This gear turns the drive of a toy through a right angle and passes it on. Datum: where its axis crosses the motor's axis; positive along its own axis, to the left.

A motor pinion of nine teeth, module 0.3, 20°, shifted out by 0.3 module, lies 2.8 to 5.2 mm from the gear's axis, and must be slowed 3.33 times. The next wheel has 34 teeth, module 0.3, shifted in by 0.3 module. It stands 6.6 mm away, its face from +1.2 to +2.8 mm, and is slowed a further 3.4 times.

The gear runs on a fixed 1.0 mm steel pin between two plates. On the right a boss 2.2 mm across ends at −2.67 mm; the left plate starts at +3.2 mm. Speed is 2,330 rpm and stall torque 1.1 mN m, with grease. We make 300,000 toys a year, with one in each.

The two ratios call for 30 crown teeth and a ten-tooth pinion. Moulding both in one acetal piece removes a joint and keeps them in line.

The crown's teeth span radii from 4.45 to 5.1 mm, inside the motor pinion's length. Their flanks follow the rack on which that pinion rolls at each radius. A 4 mm hub joins the disc to the small pinion and passes 0.8 mm clear of the motor pinion's end. The small pinion runs from +1.0 to +3.0 mm, so it covers the wheel's whole face even when the gear floats.

Tooth force pushes the crown away from the motor, against the right-hand boss. That boss therefore sets the depth of mesh, and 0.22 mm of end play is left in all. The bore is 1.06 mm, for free running on the pin, and leaves about 0.7 mm of wall under the small pinion's teeth.

The model, in CadQuery:

```python
"""Crown gear. z = 0 on the motor's axis; a gap of the crown lies on +x."""

import math
import cadquery as cq

FINE = 0.3
PRESSURE, SHIFT, BACKLASH = 20, 0.3, 0.2  # pinions are shifted out and wheels in; both in modules
MOTOR_TEETH = 9
CROWN_TEETH = 30
CROWN_PINION_TEETH = 10
CROWN_RISE = 23
PIN_PLAY = 0.06
PLATE_IN = 3.2
PIN_D = 1
WHEEL_X = 1.2
CROWN_BACK, CROWN_FACE_R, CROWN_HUB_D = -2.65, (4.45, 5.1), 4  # from the motor's axis; where its teeth begin and end
CROWN_ROOT, CROWN_TIP = (-FINE * (MOTOR_TEETH / 2 + SHIFT + depth) for depth in (1.25, -1))
CROWN_ENDS = (CROWN_BACK, PLATE_IN - 0.2)  # the tooth force holds it on a boss of the right plate, which sets the depth of the mesh


def polar(r, angle):
    return (r * math.cos(math.radians(angle)), r * math.sin(math.radians(angle)))


def involute(angle):
    return math.tan(angle) - angle


def spur(module, teeth, shift):
    """A full-depth involute gear's outline, with a tooth on +x. A quarter of the backlash comes off a pinion, the rest off its wheel."""
    pitch, angle = module * teeth / 2, math.radians(PRESSURE)
    base, root = pitch * math.cos(angle), pitch - module * (1.25 - shift)
    tip, thinning = pitch + module * (1 + shift), BACKLASH * (0.25 if shift > 0 else 0.75)

    def half(r):
        a = math.acos(min(base / r, 1))
        return math.degrees((math.pi / 2 + 2 * shift * math.tan(angle) - thinning) / teeth + involute(angle) - involute(a))

    start = max(base, root + 0.05)
    flank = [start, (start + tip) / 2, tip]
    outline = cq.Workplane("XY").moveTo(*polar(start, -half(start)))
    for k in range(teeth):
        at, step = 360 * k / teeth, 360 / teeth
        rise, fall = ([polar(r, at + way * half(r)) for r in flank] for way in (-1, 1))
        outline = (
            outline.threePointArc(rise[1], rise[2])
            .lineTo(*fall[2])
            .threePointArc(fall[1], fall[0])
            .lineTo(*polar(root, at + half(start)))
            .lineTo(*polar(root, at + step - half(start)))
            .lineTo(*polar(start, at + step - half(start)))
        )
    return outline.close()


def crown_half_tooth(r, z):
    """Half the thickness of a crown tooth at radius r and height z: that of the rack on which the motor's pinion rolls there."""
    rolling, angle = r * MOTOR_TEETH / CROWN_TEETH, math.radians(PRESSURE)
    flank = math.acos(FINE * MOTOR_TEETH / 2 * math.cos(angle) / rolling)
    gap = (math.pi / 2 - 2 * SHIFT * math.tan(angle)) / MOTOR_TEETH - involute(angle) + involute(flank)
    return rolling * gap - (z + rolling) * math.tan(flank) - FINE * BACKLASH * 0.75 / 2


def tooth_section(r):
    at_root, at_tip = (crown_half_tooth(r, z) for z in (CROWN_ROOT, CROWN_TIP))
    return [(-at_root, CROWN_ROOT), (at_root, CROWN_ROOT), (at_tip, CROWN_TIP), (-at_tip, CROWN_TIP)]


(inner, outer), (back, front) = CROWN_FACE_R, CROWN_ENDS
tooth = (
    cq.Workplane("YZ", origin=(inner, 0, 0))
    .polyline(tooth_section(inner))
    .close()
    .workplane(offset=outer - 0.04 - inner)
    .polyline(tooth_section(outer - 0.04))
    .close()
    .loft(ruled=True)
)
teeth = (
    cq.Workplane("XY")
    .polarArray(0, 180 / CROWN_TEETH, 360, CROWN_TEETH)
    .eachpoint(lambda loc: tooth.val().moved(loc))
)
hub = cq.Workplane("XY", origin=(0, 0, CROWN_ROOT)).circle(CROWN_HUB_D / 2).extrude(WHEEL_X - 0.2 - CROWN_ROOT)
pinion = (
    spur(FINE, CROWN_PINION_TEETH, SHIFT)
    .extrude(front - WHEEL_X + 0.2)
    .rotate((0, 0, 0), (0, 0, 1), 180 + CROWN_RISE)
    .translate((0, 0, WHEEL_X - 0.2))
)
crown = (
    cq.Workplane("XY", origin=(0, 0, back))
    .circle(outer)
    .extrude(CROWN_ROOT - back)
    .union(teeth)
    .union(hub)
    .union(pinion)
    .faces(">Z")
    .workplane(origin=(0, 0, front))
    .cskHole(PIN_D + PIN_PLAY, PIN_D + 0.3, 90)
)

result = crown
```
